A servo on top of a small robot swings an arm through 180° and tips two figures out of a cup at its end. Design the arm between hub and cup. Sizes are in mm from the pivot.

- The hub's face is 25.4 across, with M3 threads on a circle of 19.56, two of them in line with the arm.
- The cup's 2 mm wall has two M3 holes, at 266.5 and 275 along the arm.
- Cup and figures weigh about 0.1 kg.
- The servo gives 1.3 N m at stall, and 0.43 N m for good.
- A deck lies 16.7 below the pivot and reaches 21 toward the folded arm. The arm rests there 10° below level and must swing clear of it.
- A 10 N sideways knock at the cup should move it less than 6.
- One is needed a year.

Sideways stiffness sets the thickness. A bar 12.7 mm wide and 6 thick moves 10 × 270³ / (3 × 71,000 × 229) = 4 mm under 10 N. At 3 mm thick it would move eight times as far.

The bar weighs about 62 g and asks 0.08 N m of the servo when level. Cup and figures add about 0.26, so the total stays under 0.43 N m.

Behind the pivot the arm ends at 13.7 mm, which passes over the deck 16.7 below. The tip is at 280, just past the cup's second screw.

A slot of 2.4 × 8 mm crosses the arm at 38.8 and is its weakest section. The same knock gives 10 × 231 / 28 = 82 MPa there, far below what 7075-T6 bears. The outline is laser-cut. A jig doesn't pay for one arm a year, so the holes are drilled by coordinates on the mill, in the same clamping as the slot. The arm is painted red.

The part in CadQuery (millimetres):

```python
"""Top arm."""

import cadquery as cq

CLEAR = 3.4
HUB_CIRCLE = 19.56
TOP_ARM_W = 12.7
TOP_ARM_L = 280
TOP_ARM_BACK = 13.7
TOP_SLOT = (38.8, 2.4, 8)
CUP_BOLTS = (266.5, 275)
TOP_ARM_T = 6

SPACER_BORE = 6.2
TOP_ARM_HOLES = [(HUB_CIRCLE / 2, 0), (-HUB_CIRCLE / 2, 0)] + [(x, 0) for x in CUP_BOLTS]

arm = (
    cq.Workplane("XY")
    .center((TOP_ARM_L - TOP_ARM_BACK) / 2, 0)
    .rect(TOP_ARM_L + TOP_ARM_BACK, TOP_ARM_W)
    .extrude(TOP_ARM_T)
    .edges("|Z")
    .fillet(5)
)

cutters = (
    cq.Workplane("XY")
    .circle(SPACER_BORE / 2)
    .pushPoints(TOP_ARM_HOLES)
    .circle(CLEAR / 2)
    .extrude(TOP_ARM_T)
)
slot = cq.Workplane("XY").center(TOP_SLOT[0], 0).slot2D(TOP_SLOT[2], TOP_SLOT[1], 90).extrude(TOP_ARM_T)

result = arm.cut(cutters).cut(slot)
```
